Two small valve motors on a prosthetic knee's damper must stay dry, and stay covered when the electronics housing above them is off. Measure x across from the damper's middle, y up the damper from its lower pivot, z out from its mounting flange.
- Manifold: 32 wide, 14.5 high, top corners rounded by 6, ending at y 45. A foam tape lies on it from y 40.3 to 44.3, 1.5 thick, to be squeezed to 1.1.
- Motors: 10 mm across, at x ±9, z 6, up to y 79. Their leads leave outward, along z, at y 78.
- Capacitor, 21 × 14 × 3.2, bonded flat above the motors at y 51 to 65.
- The electronics housing laps this part from y 75 to 82, over a second foam tape.
- A 35 g cell, 34 × 10 mm in section, stands on its upper end at y 82, z 2 to 12.
- Flange: 1 mm foam gasket, to be squeezed to 0.65; M2 threads at x ±22, y 47.
- Splashes; 1,000 a year.

A thin closed shape with two sizes of tunnel suits moulding, here in PC-ABS with 1.6 mm walls. The sides lean 1 degree, so it leaves a mould that opens straight away from the flange.

The lower tunnel stands 1.1 mm off the manifold, which is the tape's squeezed thickness; the lean narrows this to 0.96 mm at the sides. It runs on to y 66 at that height, so the capacitor fits under its roof. From there the cover tapers to a lower neck that clears the motors by 0.6 mm on top and 0.5 mm at the sides, and the housing laps this neck.

The end wall at y 82 is the cell's shelf. A slot 22 mm wide, above z 10.5, lets the leads out over it. The slot also opens the roof from y 77.2, since the leads leave the motors outward at y 78. Left open, it would bare the last 1.8 mm of each motor to drips with the housing off. So once the leads are through, a strip of closed-cell foam, 22 × 4.6 × 3 mm and slit for them, is bonded into the slot, on the sill and against the roof's edges, and stays there when the housing comes off. The motors stand 0.5 mm higher than the sill, and the soft foam gives way to them. To lift the cover itself off the motors, cut the strip out, and bond in a new one afterwards.

Two ears take the M2 screws. Under each a 4 mm foot, 0.65 mm high, passes through the gasket and bears on the flange. The screws then tighten on a solid stop and the foam is squeezed by a fixed amount.

The model, in CadQuery:

```python
"""Motor cover."""

import math
import cadquery as cq

CLEAR = {1.6: 1.8, 2: 2.2, 3: 3.4, 5: 5.5, 6: 6.6, 10: 10.5}
BARREL_W = 36
BLOCK_W = 32
BLOCK_Y = -32.5
BLOCK_R = 6
VALVE_X = 9
VALVE_AT = -24
MOTOR_D = 10
MODULE_Z = 0.65
MODULE_H = 20.5
MODULE_WALL = 1.6
BLOCK_H, MOTOR_Z = -BLOCK_Y - BARREL_W / 2, -VALVE_AT - BARREL_W / 2
MANIFOLD, MOTORS = (BLOCK_W / 2, BLOCK_H, BLOCK_R), (VALVE_X + MOTOR_D / 2, MOTOR_Z + MOTOR_D / 2, MOTOR_D / 2)  # half width, height, corner
TUNNEL_Y, NECK_Y, NECK_GAP, LEAD_SLOT = (39.5, 66), 71, 0.6, (22, 77.2, 10.5)  # the slot's width, start and sill
TAPE_GAP = 1.1
EARS, EAR_D, EAR_H = [(-22, 47), (22, 47)], 5.4, 3
CELL_Y = 82
CELL_Z = 2


def mirrored(half):
    """The corners of an outline that is the same on both sides of x = 0, from its right half."""
    return [*half, *((-x, y) for x, y in half[::-1])]


def arch(size, gap):
    """The section of the manifold or of the two motors, gap larger, with drafted sides."""
    half, top, corner = (v + gap if i < 2 else v + gap for i, v in enumerate(size))
    points = mirrored([(half, MODULE_Z), (half - (top - MODULE_Z) * math.tan(math.radians(1)), top)])
    return cq.Sketch().polygon([*points, points[0]]).vertices(">Y").fillet(corner)


def motor_cover_body(wall=0.0):
    """The motor cover's drafted outside, or the room inside it."""
    tunnel = arch(MANIFOLD, TAPE_GAP + MODULE_WALL - wall)
    neck = arch(MOTORS, NECK_GAP + MODULE_WALL - wall)
    start, shoulder, throat = TUNNEL_Y[0] - wall, TUNNEL_Y[1] - wall / 3, NECK_Y - wall / 3
    draft = math.radians(1)
    end = cq.Plane((0, CELL_Y - wall, CELL_Z), (1, 0, 0), (0, math.cos(draft), math.sin(draft)))
    return (
        cq.Workplane("XZ", origin=(0, start, 0))
        .placeSketch(tunnel)
        .extrude(start - shoulder)
        .union(
            cq.Workplane("XZ", origin=(0, shoulder, 0))
            .placeSketch(tunnel, neck.moved(cq.Location((0, 0, shoulder - throat))))
            .loft(ruled=True)
        )
        .union(
            cq.Workplane("XZ", origin=(0, throat, 0))
            .placeSketch(neck)
            .extrude(throat - CELL_Y - 1)
        )
        .cut(cq.Workplane(end).rect(100, 100).extrude(10))
    )


ears = (
    cq.Workplane("XY", origin=(0, EARS[0][1], MODULE_Z))
    .slot2D(2 * EARS[1][0] + EAR_D, EAR_D)
    .extrude(EAR_H - MODULE_Z)
)
# feet that bear on the flange, through the gasket
feet = cq.Workplane("XY").pushPoints(EARS).circle(2).extrude(MODULE_Z)
holes = cq.Workplane("XY").pushPoints(EARS).circle(CLEAR[2] / 2).extrude(EAR_H)
# a bonded foam strip closes this slot round the leads
lead_slot = cq.Workplane("XY", origin=(0, *LEAD_SLOT[1:])).box(
    LEAD_SLOT[0], CELL_Y, MODULE_H, centered=(True, False, False)
)

result = (
    motor_cover_body()
    .union(ears)
    .union(feet)
    .cut(holes)
    .cut(motor_cover_body(MODULE_WALL))
    .cut(lead_slot)
)
```
